Behind a diesel engine, a 500 mm fan and its belt run in the open between the engine and the cooler's shroud. A round guard closes that gap in two halves, left and right. This piece is the curved wall of one half.

- The shroud's ring is 550 mm in outside diameter and 26 mm deep. The wall laps over it.
- Each half has three M6 threads in the ring, 12 mm behind its front edge: one in the middle of the half and one 50° to either side.
- The guard's flat front lies 58 mm ahead of the ring's front edge.
- The fan's tips turn at a radius of 250 mm and draw 2 m³/s, partly through this wall.
- The belt runs down round the crankshaft's pulley, and at its lowest lies 254.5 mm from the fan's axis. Fan and belt move with the engine on its rubber mounts.
- Openings must keep fingers out to ISO 13857.
- Each half must come off sideways past the engine.

100 pieces a year.

ISO 13857 lets a slot of up to 8 mm stand 20 mm from a moving part. The wall's inside radius of 275 mm keeps it 25 mm from the fan's tips, so I can use the full 8 mm there.

The belt comes nearer. At the bottom seam it runs 20.5 mm inside the wall, and the engine sinks and rocks on its rubber mounts by more than the 0.5 mm to spare, so slots of 8 mm would be too wide there. The last three slots at each end are therefore 6 mm wide, which needs only 10 mm of distance and leaves 10.5 mm for that movement. Both ends have them, as the same piece serves left and right. The next slot is 26 mm from the belt.

The slots run along the fan's axis, 46 mm long at 11 mm pitch, so 71% of the row is open. There are 77 of them, giving 0.028 m² a half. They stop 5 mm from the front edge and 7 mm before the shroud's ring.

The band is 81 mm wide, which gives 23 mm of lap on the ring for the three screws. It spans 179° rather than 180°, so the halves go on without touching. The seam is then under 5 mm, narrower than a slot.

Sheet of 1.5 mm S235 is cut flat by laser with all its openings, then rolled. Powder coat follows once the front is welded on.

The part in CadQuery (millimetres):

```python
"""Guard band. It laps over the ring of the cooler's shroud.

z runs along the fan's axis from the guard's front edge, so the ring begins at z = 58. The middle of the half lies at -y.
"""

import math
import cadquery as cq

CLEAR = {3: 3.4, 4: 4.5, 5: 5.5, 6: 6.6, 8: 9, 10: 11, 12: 13.5, 16: 17.5, 20: 22, 22: 22.4}
BASKET_T = 2
CAGE_R = 275
CAGE_T = 1.5
CAGE_L = 81
CAGE_HALF = 89.5
CAGE_SCREW_S = 70
CAGE_SCREWS = (130, 180, 230)
CAGE_GAP, CAGE_STEP, CAGE_SLOT_L, CAGE_RIM = 8, 11, 46, 5  # ISO 13857: slots of 8 must lie 20 or more from what turns
CAGE_END_GAP, CAGE_END_SLOTS = 6, 3  # the belt runs close to the bottom seam; slots of 6 need only 10


def radial(angle, s, r):
    """A plane that faces outward at that angle from +y and at z = s; its x runs along the fan's axis."""
    x, y = -math.sin(math.radians(angle)), math.cos(math.radians(angle))
    return cq.Plane(origin=(r * x, r * y, s), xDir=(0, 0, 1), normal=(x, y, 0))


def shell(r0, r1, half, s0, s1):
    """Part of a tube, that angle each way from -y."""
    return (
        cq.Workplane("XZ")
        .polyline([(r0, s0), (r1, s0), (r1, s1), (r0, s1)])
        .close()
        .revolve(2 * half, (0, 0, 0), (0, 1, 0))
        .rotate((0, 0, 0), (0, 0, 1), 270 - half)
    )


CAGE_SLOTS = [(180 + math.degrees(k * CAGE_STEP / CAGE_R), CAGE_RIM + CAGE_SLOT_L / 2) for k in range(-38, 39)]
CAGE_HOLES = [(angle, CAGE_SCREW_S, CLEAR[6]) for angle in CAGE_SCREWS]
wall = shell(CAGE_R, CAGE_R + CAGE_T, CAGE_HALF, 0, CAGE_L)
r = CAGE_R + CAGE_T

cutters = []
for i, (a, s) in enumerate(CAGE_SLOTS):
    at_end = i < CAGE_END_SLOTS or i >= len(CAGE_SLOTS) - CAGE_END_SLOTS
    gap = CAGE_END_GAP if at_end else CAGE_GAP
    cutters.append(cq.Workplane(radial(a, s, r + 1)).rect(CAGE_SLOT_L, gap).extrude(-3 * BASKET_T).val())
for a, s, d in CAGE_HOLES:
    cutters.append(cq.Workplane(radial(a, s, r + 1)).circle(d / 2).extrude(-3 * BASKET_T).val())

result = wall.cut(cq.Workplane(obj=cq.Compound.makeCompound(cutters)))
```
